Each hand control of a wired toy has four of these under a child's thumbs, so 200,000 are made a year. Heights count from the contact plate. A spring leaf, 5 mm wide, lies with its top at 2 mm; it makes contact at about 3 N and may be pushed down by no more than 1 mm. The cover's underside is at 7 mm, and its guide rises from there to 12.4 mm, with an opening 11.2 mm square that narrows by 0.6° a side. Neighbours stand 18 and 22 mm away. At rest the button must not press the leaf down or fall out when the control is turned over, and an angry thumb may push with 50 N.

The leaf is delicate and the thumb is not, so the button needs two separate ends: one that works the leaf and one that takes the push.

A round stem, 2.3 mm across at its tip, stands on the leaf. Four feet, 1.27 mm square at their ends, reach 1 mm lower down and land on the contact plate after exactly 1 mm of travel. A 50 N push gives them 50 / (4 x 1.27 x 1.27) = 7.8 MPa.

There are four because the square button also goes into its guide a quarter turn round. With only two, one each side of the leaf, both then stand on it: they need 1 mm of room, the cover gives 0.6 mm, so the leaf is held about 0.4 mm down at rest, and nothing stops a push at 1 mm. The four are 1.4 mm square at the root, each centred 4.1 mm from the button's axis both ways. That puts them between the leaf and the brass yoke and strip that it switches between, whose edges run 5.5 mm from the axis. Whichever way the button is fitted, they clear all three by 0.7 mm, and a button that tilts in its guide swings their ends only about 0.4 mm. The hollow's corners are rounded to 2.5 mm; at 0.8 mm the feet jut about 0.7 mm into the hollow and lock the button on the mould's core.

The cap is 11 mm square, with 0.1 mm play each side, and follows the guide's 0.6° draft. It stands 4 mm above the guide at rest and 3 mm when pressed. A flange of 13.4 mm keeps it in. As the feet are clear of the leaf, the flange at rest lies 0.6 mm below the cover, so the cover never holds the button down on the leaf.

I mould it in HIPS with 1.4 mm walls, about 2.2 mm through the corners, hollow from below. It needs no slides.

The part in FreeCAD (millimetres):

```python
"""Button. z = 0 is the top of its flange. The stem stands on the leaf; four feet end the travel on the contact plate."""

import math
import FreeCAD as App
import Part
from FreeCAD import Vector

DRAFT = 1
CASE_H = 24.5
BOARD_Z = 16
BOARD_SIZE = (74, 48, 1.5)
BOARD_TOP = BOARD_Z + BOARD_SIZE[2]
BUTTON_W = 11
BUTTON_H = 10
BUTTON_TRAVEL = 1
BUTTON_FLANGE = (13.4, 1.6)
BUTTON_DRAFT = 0.6
BUTTON_PLAY = 0.6  # under the cover, so that the cover never holds an idle button down on its leaf
BUTTON_Z = CASE_H - BUTTON_PLAY
CONTACT_GAP = 2
FOOT_AT = 4.1  # from the axis both ways, clear of leaf, yoke and strip at every quarter turn


def tan(degrees):
    return math.tan(math.radians(degrees))


def both(x, y, z=0):
    """A place and its twin across the centre line."""
    return [Vector(x, -y, z), Vector(x, y, z)]


def post(d, z0, z1, taper=DRAFT):
    """A round post or core pin that is d across at z0 and narrows toward z1."""
    height = abs(z1 - z0)
    return Part.makeCone(d / 2, d / 2 - height * tan(taper), height, Vector(0, 0, z0), Vector(0, 0, z1 - z0))


def outline(length, width, z, corner=0):
    """A centred rectangle at height z, with round corners if asked for."""
    x, y = length / 2, width / 2
    if not corner:
        return Part.makePolygon([Vector(-x, -y, z), Vector(x, -y, z), Vector(x, y, z), Vector(-x, y, z), Vector(-x, -y, z)])
    arcs = [
        Part.makeCircle(corner, Vector(sx * (x - corner), sy * (y - corner), z), Vector(0, 0, 1), start, start + 90)
        for sx, sy, start in ((1, 1, 0), (-1, 1, 90), (-1, -1, 180), (1, -1, 270))
    ]
    edges = []
    for arc, following in zip(arcs, arcs[1:] + arcs[:1]):
        edges += [arc, Part.makeLine(arc.Vertexes[-1].Point, following.Vertexes[0].Point)]
    return Part.Wire(edges)


def block(length, width, z0, z1, corner=0, edge=0, taper=DRAFT):
    """A block that has its size at z0 and narrows toward z1, where its edge may be rounded."""
    inset = abs(z1 - z0) * tan(taper)
    foot = outline(length, width, z0, corner)
    end = outline(length - 2 * inset, width - 2 * inset, z1, corner - inset if corner else 0)
    body = Part.makeLoft([foot, end], True, True)
    if edge:
        body = body.makeFillet(edge, [e for e in body.Edges if abs(e.CenterOfMass.z - z1) < 1e-4])
    return body


width, flange = BUTTON_FLANGE
button = block(BUTTON_W, BUTTON_W, 0, BUTTON_H, 2, 1.2, BUTTON_DRAFT)
button = button.fuse(block(width, width, 0, -flange, 1))
button = button.cut(block(BUTTON_W - 2.8, BUTTON_W - 2.8, -flange, BUTTON_H - 1.4, 2.5))  # its round corners let the core pass the feet
stem = post(2.8, BUTTON_H - 1, BOARD_TOP + CONTACT_GAP - BUTTON_Z)
foot = block(1.4, 1.4, -flange, BOARD_TOP + BUTTON_TRAVEL - BUTTON_Z)
feet = [foot.translated(place) for place in both(-FOOT_AT, FOOT_AT) + both(FOOT_AT, FOOT_AT)]
button = button.multiFuse([stem] + feet).removeSplitter()

result = button
Part.show(result)
```
